Each of four pipetting channels holds its disposable tip with a rubber ring. Once the ring has relaxed, this part pushes the tip off. Heights are above the shoulder on which the tip seats.

- **Tip:** rim at 6 mm, 7.4 mm inside and 8.2 mm outside.
- **Relaxed ring:** 6.5 mm across, from 1.8 to 3.25 mm.
- **Guide:** a ground steel sleeve, 6 mm across, on the tip's axis. Its lower end has risen to 10 mm when the push ends.
- **Drive:** a flanged nut on a screw parallel to the tip, 13 mm from its axis. The nut's shank is 6.03 mm across and 6 mm long; its flange seats at 30 mm when at rest.
- **Motion:** 5 mm down, starting clear of the rim.
- **Room:** the next channels' faces stand 4.7 mm either side of the axis. The sleeve's own drive arm starts at 34 mm.

Allow 45 N for a stuck tip, the largest force in a channel. We need 600 a year.

The push has to reach the tip's rim from a screw 13 mm to one side, so this is a tube with an arm, milled in one piece. Acetal slides dry on the steel sleeve.

- **Tube:** 8.2 mm outside, to match the rim. It starts at 7 mm, 1 mm above the tip. The 6.1 mm bore still has 15 mm of sleeve inside it at the end of the push.
- **Mouth:** 6.9 mm across and 2 mm deep. The lower end finishes at 2 mm, level with the ring, and the plain bore would hit it. The mouth passes 0.2 mm clear all round.
- **Arm:** 8.6 mm wide, which leaves 0.4 mm to the next channel. It is 6 mm thick, the length of the nut's shank, which presses into a 6 mm hole. At 45 N the bending stress beside the tube is 45 x 8.9 / 51.6 = 8 MPa, low for acetal.

Sleeve and screw together keep the arm from turning.

CAD program (build123d, mm):

```python
"""Ejector."""

from build123d import *

X, Y, Z = Vector(1, 0, 0), Vector(0, 1, 0), Vector(0, 0, 1)
CUT = Mode.SUBTRACT


def pair(half, middle=0):
    return middle + half, middle - half


NOSE_W = 8.6
DRIVE_Y = 13
SLEEVE_D = 6
EJECTOR_Z = (7, 30)
YOKE_T = 6
EJECTOR_MOUTH = (6.9, 2)  # diameter and depth: it passes over the relaxed ring


def outline(*corners):
    """A polygon; a third number rounds that corner."""
    with BuildSketch() as sketch:
        Polygon(*[c[:2] for c in corners], align=None)
        for u, v, *radius in corners:
            if radius:
                fillet(sketch.vertices().sort_by_distance((u, v, 0))[0], radius[0])
    return sketch.sketch


def rect(us, vs, *radius):
    return outline(*[(u, v, *radius) for u, v in ((us[0], vs[0]), (us[1], vs[0]), (us[1], vs[1]), (us[0], vs[1]))])


def slab(axis, span, section, mode=Mode.ADD):
    """Extrudes a section in (y, z), (x, z) or (x, y) between two places along x, y or z."""
    plane, way = {"x": (Plane.YZ, X), "y": (Plane.XZ, Y), "z": (Plane.XY, Z)}[axis]
    return extrude(Pos(way * min(span)) * (plane * section), abs(span[1] - span[0]), dir=way, mode=mode)


def facing(at, way, across=None):
    return Plane(origin=at, z_dir=way, x_dir=across or (Y if abs(way.X) > 0.9 else X)).location


def rods(points, way, d, length, mode=Mode.ADD):
    with Locations([facing(p, way) for p in points]):
        Cylinder(d / 2, length, align=(Align.CENTER, Align.CENTER, Align.MIN), mode=mode)


def holes(points, way, d, depth):
    rods(points, way, d, depth, CUT)


def turned(*steps, bore=0):
    """Diameters along z, each as (d, from, to)."""
    for d, start, end in steps:
        rods([Z * start], Z, d, end - start)
    if bore:
        holes([Z * -1000], Z, bore, 2000)


def yoke(top, bore, drive):
    """An arm from the channel's axis to a drive's screw."""
    slab("z", (top - YOKE_T, top), rect(pair(NOSE_W / 2), (-NOSE_W / 2, DRIVE_Y + 5), 2))
    holes([Z * top], -Z, bore, top)
    holes([Vector(0, DRIVE_Y, top)], -Z, drive, YOKE_T)


with BuildPart() as p:
    turned((8.2, *EJECTOR_Z))
    yoke(EJECTOR_Z[1], SLEEVE_D + 0.1, 6)
    holes([Z * EJECTOR_Z[0]], Z, *EJECTOR_MOUTH)

result = p.part
```
